- Holds a fork light barrier at the edge of a slotted disc, which shows a turntable's position.
- Datum: turntable axis; z = 0 on the underside of the plate that it hangs from.
- Plate: M4 threads at (-58.5, ±8), screwed from below with the disc already in place.
- Disc: 80 mm across, 1 mm thick, mid-plane at z = -48.5; its slots are 5 mm deep.
- Light barrier: a 12 x 6 mm body that stands 10 mm ahead of its mounting face and 7 mm behind it. Its gap is 3.2 mm wide and 6 mm deep. Two M3 screws, 21 mm apart.
- Floor of the housing: z = -87.
- Load: only the sensor, 3 g, and its lead.
- 400 a year, in a dry housing.

One bend does the job: a flange under the plate and a leg hanging beside the disc. The leg's near face is at x = -42.5, 2.5 mm from the disc's edge.

The barrier is screwed to the far face and looks through a 14 mm hole, which clears the 13.4 mm diagonal of its body. The disc then reaches 4.5 mm into the 6 mm gap, with 1.1 mm above and below.

The flange points away from the disc. Its screws, at x = -58.5, are therefore clear of the disc's edge and a driver reaches them from below.

3 mm galvanised sheet gives the M3 threads six turns, so no nuts are needed behind the sensor, and it keeps the 66 mm leg stiff. The zinc is the finish. Laser and press brake need no tooling.

CAD program (FreeCAD, mm):

```python
"""Sensor bracket; x counts from the leg's near face, which stands at x = -42.5 from the turntable's axis."""

import math

import FreeCAD as App
import Part
from FreeCAD import Vector

UP = Vector(0, 0, 1)
FRONT = Vector(-1, 0, 0)


def pair(x, y, z):
    return [Vector(x, -y, z), Vector(x, y, z)]


CLEAR = {3: 3.4, 4: 4.5, 5: 5.5, 6: 6.6}
FOOT_H = 9
PLATE_T = 2
BASE_Z = FOOT_H + PLATE_T
LEDGE = (78, 87)
DRIVE_Z = BASE_Z + LEDGE[1]
DRIVE_T = 6
DRIVE_TOP = DRIVE_Z + DRIVE_T
SPINDLE_TAIL = 54
DISC_T = 1
DISC_Z = DRIVE_TOP - SPINDLE_TAIL - DISC_T
FORK_SCREWS = 10.5
FORK_HOLE = 14
BRACKET_T = 3
BRACKET_HALF = 14
BRACKET_FLANGE = 23
BRACKET_H = 66
BRACKET_SCREW_AT = pair(-16, 8, 0)
BRACKET_FORK_Z = DISC_Z + DISC_T / 2 - DRIVE_Z
BRACKET_FORK_SCREW_AT = [Vector(-BRACKET_T, 0, BRACKET_FORK_Z + s * FORK_SCREWS) for s in (-1, 1)]


def folded(h, flange, t, y):
    """The section of a sheet with a leg, a flange and a square bend of inside radius t."""
    c = -2 * t  # the bend's centre, in x and z

    def bend(r):
        m = c + r * math.sqrt(0.5)
        return Vector(m, y, m)

    a, b = Vector(0, y, -h), Vector(0, y, c)
    d, e = Vector(c, y, 0), Vector(-flange, y, 0)
    f, g = Vector(-flange, y, -t), Vector(c, y, -t)
    i, j = Vector(-t, y, c), Vector(-t, y, -h)
    edges = [
        Part.LineSegment(a, b).toShape(),
        Part.Arc(b, bend(2 * t), d).toShape(),
        Part.LineSegment(d, e).toShape(),
        Part.LineSegment(e, f).toShape(),
        Part.LineSegment(f, g).toShape(),
        Part.Arc(g, bend(t), i).toShape(),
        Part.LineSegment(i, j).toShape(),
        Part.LineSegment(j, a).toShape(),
    ]
    return Part.Face(Part.Wire(edges))


def holes(points, way, d, depth):
    """Holes into a face that looks along way."""
    return [Part.makeCylinder(d / 2, depth, p, way * -1) for p in points]


part = folded(BRACKET_H, BRACKET_FLANGE, BRACKET_T, -BRACKET_HALF).extrude(Vector(0, 2 * BRACKET_HALF, 0))
part = part.cut(
    holes(BRACKET_SCREW_AT, UP, CLEAR[4], BRACKET_T)
    + holes([Vector(-BRACKET_T, 0, BRACKET_FORK_Z)], FRONT, FORK_HOLE, BRACKET_T)
    + holes(BRACKET_FORK_SCREW_AT, FRONT, 3, BRACKET_T)
)

result = part
Part.show(result)
```
